This is the top of a heated chest, sloping 10°, on which the lid's gasket seals. Datum: cabinet centre, x across, u up the slope. It is welded inside walls at x = ±628.5 and u = -374.2 (2 mm corner radii), to a rear bar at u = 372.6, and round a chamber mouth from x = -565 to 285, u = ±294.5.

The 18 mm gasket runs along x = -590 and 310, u = -311 and 327. Two 22 N lid magnets land at x = -440 and 160, u = -331.5. A handle recess, 320 wide about x = -140, reaches 27 mm back from the front. Tapping screws of 4.2 mm go in at (-318, -356), (38, -356) and x = 450 and 590, u = ±300. Screw heads of 5.6 mm need room at x = 435 and 555, u = ±18. A 10 mm sensor snaps in at (322, -338); cable grommets for 20 mm holes sit at (570, -220) and (490, -120). Yearly need: 400.

One flat frame gives the gasket a seat without a joint, so I cut it whole from 1.52 mm sheet by laser. DC01 steel also lets the lid's magnets hold directly on it, and it welds to the walls and takes powder coat.

The chamber mouth is cut to the walls' size. That leaves the gasket's inner edge 7.5 mm from the mouth at the front and 16 mm at the sides. At the front a 324 mm wide notch clears the handle recess by 2 mm at each end and stops 27 mm short of the gasket.

Holes for the tapping screws are 3.3 mm, so the screws cut their own thread in the sheet. The four screw heads get 10 mm holes to drop into. The front corners have a 2.5 mm radius, just over the wall's 2 mm, so the frame seats against the flats.

The model, in CadQuery:

```python
"""Rim."""

from math import cos, radians, tan
import cadquery as cq

SIDES = (-1, 1)
THIN = 1.52
THICK = 3.04
THIN_R = 2
HALF_W = 630
HALF_D = 370
SLOPE = 10
RISE = tan(radians(SLOPE))
HALF_U = HALF_D / cos(radians(SLOPE))
BACK_Y = HALF_D - THICK
MAINS_WAY = (570, -220)
SIGNAL_WAY = (490, -120)
WIRE_HOLE = 20
CX = -140
CHAMBER_W = 850
CHAMBER_D = 580
LEFT, RIGHT, WALL_Y = CX - CHAMBER_W / 2, CX + CHAMBER_W / 2, CHAMBER_D / 2
BEZEL_W = 270
BEZEL_X = HALF_W - BEZEL_W / 2
GRIP_W = 312
SURROUND_T = 4
SCOOP_DEEP = 23
SURROUND_SCREWS = [(CX + s * 178, -356) for s in SIDES]
REED_AT = (322, -338)
TRAY_SCREWS = [(x, u) for x in (450, 590) for u in (-300, 300)]
BOARD_HOLES = [(x, y) for x in (-60, 60) for y in (-18, 18)]


def slab(x0, y0, x1, y1, t):
    return (
        cq.Workplane("XY")
        .moveTo((x0 + x1) / 2, (y0 + y1) / 2)
        .rect(abs(x1 - x0), abs(y1 - y0))
        .extrude(t)
    )


NOTCH_HALF = GRIP_W / 2 + SURROUND_T + 2

front, back, opening = (y / cos(radians(SLOPE)) for y in (THIN - HALF_D, BACK_Y, WALL_Y))

result = (
    slab(THIN - HALF_W, front, HALF_W - THIN, back - THIN * RISE, THIN)
    .edges("|Z and <Y")
    .fillet(THIN_R + 0.5)
    .cut(slab(LEFT, -opening, RIGHT, opening - THIN * RISE, THIN))
    .cut(slab(CX - NOTCH_HALF, front, CX + NOTCH_HALF, SCOOP_DEEP + SURROUND_T + 2 - HALF_U, THIN))
    .pushPoints(SURROUND_SCREWS + TRAY_SCREWS)
    .circle(3.3 / 2)
    .cutBlind(THIN)
    .pushPoints([REED_AT, *[(BEZEL_X + x, u) for x, u in BOARD_HOLES]])
    .circle(10 / 2)
    .cutBlind(THIN)
    .pushPoints([MAINS_WAY, SIGNAL_WAY])
    .circle(WIRE_HOLE / 2)
    .cutBlind(THIN)
)
```
